Inside a servo's top cover, something must limit the output's swing and keep a 7 mm ball bearing from dropping out of its seat; it can only go in after the bearing. Measured from the shaft's axis and down from the bearing's lower face, the recess is a 7.1 mm bore joined to a round pocket of 1.7 mm radius centred 4.35 mm away, where a 1 mm pin passes through. The shaft's lug is 30 degrees wide, points away from that pocket at neutral, reaches 3.3 mm out and tops out at 0.1 mm, or 0.2 mm with the shaft pushed in; its shoulder is 4.7 mm across, the bearing's inner ring 4.8 mm, and gears turn from 0.45 mm down. Commands end at 65 degrees each way with at least 12 more for braking, the sensor's track ends at 100, stall torque is 91 mN m, and 10,000 are needed a year.

Only 0.45 mm is free between bearing and gears, so the stop is a flat plate 0.4 mm thick, stamped from spring steel. Hole and outline are cut in one stroke, which keeps the shoulders true to the hole.

The outline follows the recess with 0.03 mm of play. The tab in the side pocket keys the plate against turning: 91 / 4.35 = 21 N at the tab. Adhesive holds it up under the bearing.

A 190 degree gap faces the lug. With 30 degrees of lug, the shaft stops at 80 degrees each way, 15 beyond the last command and 20 before the end of the track. With the shaft pushed in, the lug still overlaps the shoulders by 0.2 mm in height; stall then presses about 30 N on 0.12 mm², or 250 MPa.

The inner radius is 2.5 mm, so the plate holds the bearing's outer ring and touches neither inner ring nor shaft. The pin passes through a 1.3 mm hole.

CAD program (build123d, mm):

```python
"""Stop plate. The shoulders that the output gear's lug meets. It goes into the cover after the bearing, which it traps; its tab keys it. Z runs up from the plate's gear side, 0.4 below the bearing's lower face"""

import math
from build123d import *

MAIN_X = 4.35
MAIN_PIN_D = 1
PIN_MOUTH = 0.3
GEAR_BORE, PINION_ROOM_R, ROOM_BLEND = 7.1, 1.7, 0.3  # the bore also leads the bearing to its seat
LUG_ANGLE = 30
TRAVEL, RUN_ON = 65, 15  # the controller's limit from neutral, and the room to brake between it and each stop
PLATE_THICK, PLATE_INNER_R, PLATE_PLAY = 0.4, 2.5, 0.03
PLATE_HOLE = MAIN_PIN_D + PIN_MOUTH


def lobed_outline(rounds, blends, grow=0):
    """Rounds (x, radius) in a row along X, each joined to the next by a hollow blend on both sides."""
    touches = []
    for (x0, r0), (x1, r1), blend in zip(rounds, rounds[1:], blends):
        a, b, apart = r0 + blend, r1 + blend, x1 - x0
        along = (a * a - b * b + apart * apart) / (2 * apart)
        out = math.sqrt(a * a - along * along)
        touches.append((Vector(x0, 0) + Vector(along, out) * ((r0 + grow) / a), Vector(x1, 0) + Vector(along - apart, out) * ((r1 + grow) / b)))
    with BuildSketch() as outline:
        with BuildLine():
            for side in (1, -1):
                ends = [[(p.X, side * p.Y) for p in pair] for pair in touches]
                for (leave, meet), blend in zip(ends, blends):
                    RadiusArc(leave, meet, -side * (blend - grow))
                for (_, meet), (leave, _), (_, radius) in zip(ends, ends[1:], rounds[1:]):
                    RadiusArc(meet, leave, side * (radius + grow))
            for end, (x, radius), way in ((touches[0][0], rounds[0], -1), (touches[-1][1], rounds[-1], 1)):
                ThreePointArc(end, (x + way * (radius + grow), 0), (end.X, -end.Y))
        make_face()
    return outline.sketch


GEAR_ROOM = ([(0, GEAR_BORE / 2), (MAIN_X, PINION_ROOM_R)], [ROOM_BLEND])


def sector_outline(radius, half_angle):
    """A sector that opens toward -X."""
    with BuildSketch() as outline:
        with BuildLine():
            arc = CenterArc((0, 0), radius, 180 - half_angle, 2 * half_angle)
            Polyline(arc @ 1, (0, 0), arc @ 0)
        make_face()
    return outline.sketch


def stop_plate_outline():
    with BuildSketch() as outline:
        add(lobed_outline(*GEAR_ROOM, grow=-PLATE_PLAY))
        Circle(PLATE_INNER_R, mode=Mode.SUBTRACT)
        add(sector_outline(GEAR_BORE, TRAVEL + RUN_ON + LUG_ANGLE / 2), mode=Mode.SUBTRACT)
        fillet(outline.vertices().filter_by(lambda v: v.X < PLATE_INNER_R / 2), PLATE_THICK / 2)
    return outline.sketch


with BuildPart() as plate:
    extrude(stop_plate_outline(), PLATE_THICK, dir=(0, 0, 1))
    with Locations((MAIN_X, 0)):
        Hole(PLATE_HOLE / 2)

result = plate.part
```
